- Hinge on which a lower suspension arm of a small research car swings, 5 degrees down and 11 up.
- Along the pin from its middle: the arm fills ±21.7 mm, with a reamed bore of 4.00 mm. Two plastic lugs stand from ±21.9 to ±27.0 mm, with holes of 3.93 mm.
- The pin should stay still in the lugs while the arm turns on it. Looseness lets the wheel steer itself, so keep the play small.
- It must not creep out lengthwise, and comes out by hand tools when an arm breaks.
- About 100 N across it when the suspension bottoms; nearly all of that can fall on one lug.
- Indoors, unlubricated, with some dust.
- Four a car, 400 a year.

One diameter has to be tight in one part and free in the other. At 3.96 mm the pin has 0.04 mm of play in the arm and is 0.03 mm larger than the lugs' holes. All turning then happens along the arm's 43.4 mm, and the play lets it skew by only 0.04 / 43.4, or 0.05 degrees.

Even if one lug takes the whole 100 N, it sees 100 / (3.96 x 5.1) = 5 MPa, which plastic bears.

Tightness in plastic may relax, so it isn't trusted to hold the pin lengthwise. A groove 3.2 mm across lies just outside each lug for a standard E-clip. Beyond it 1.4 mm of pin backs the clip, with a chamfer at the end to lead it in. That makes it 58.3 mm long.

I turn it from 303 stainless, which cuts well and needs no coating that would change the fit, and grind it to size.

The part in CadQuery (millimetres):

```python
"""Inner pin."""

import cadquery as cq

CASE_END = 27
INNER_PIN = (4, 2 * CASE_END, 3.2)
PIN_PLAY = 0.04
CLIP_GROOVE = 0.7
PIN_TAIL = 1.4


def pin_lengths(grip):
    """From the middle of a hinge pin to its grooves, and to its ends."""
    return grip / 2 + 0.05, grip / 2 + 0.05 + CLIP_GROOVE + PIN_TAIL


def hinge_pin(d, grip, groove):
    """Along z, about its middle, with a DIN 6799 groove outside each end of its grip."""
    r, (a, end) = (d - PIN_PLAY) / 2, pin_lengths(grip)
    half = [(r, a), (groove / 2, a), (groove / 2, a + CLIP_GROOVE), (r, a + CLIP_GROOVE), (r, end - 0.3), (r - 0.3, end), (0, end)]
    return (
        cq.Workplane("XZ")
        .polyline([(r, -z) for r, z in reversed(half)] + half)
        .close()
        .revolve(360, (0, 0), (0, 1))
    )


result = hinge_pin(*INNER_PIN)
```
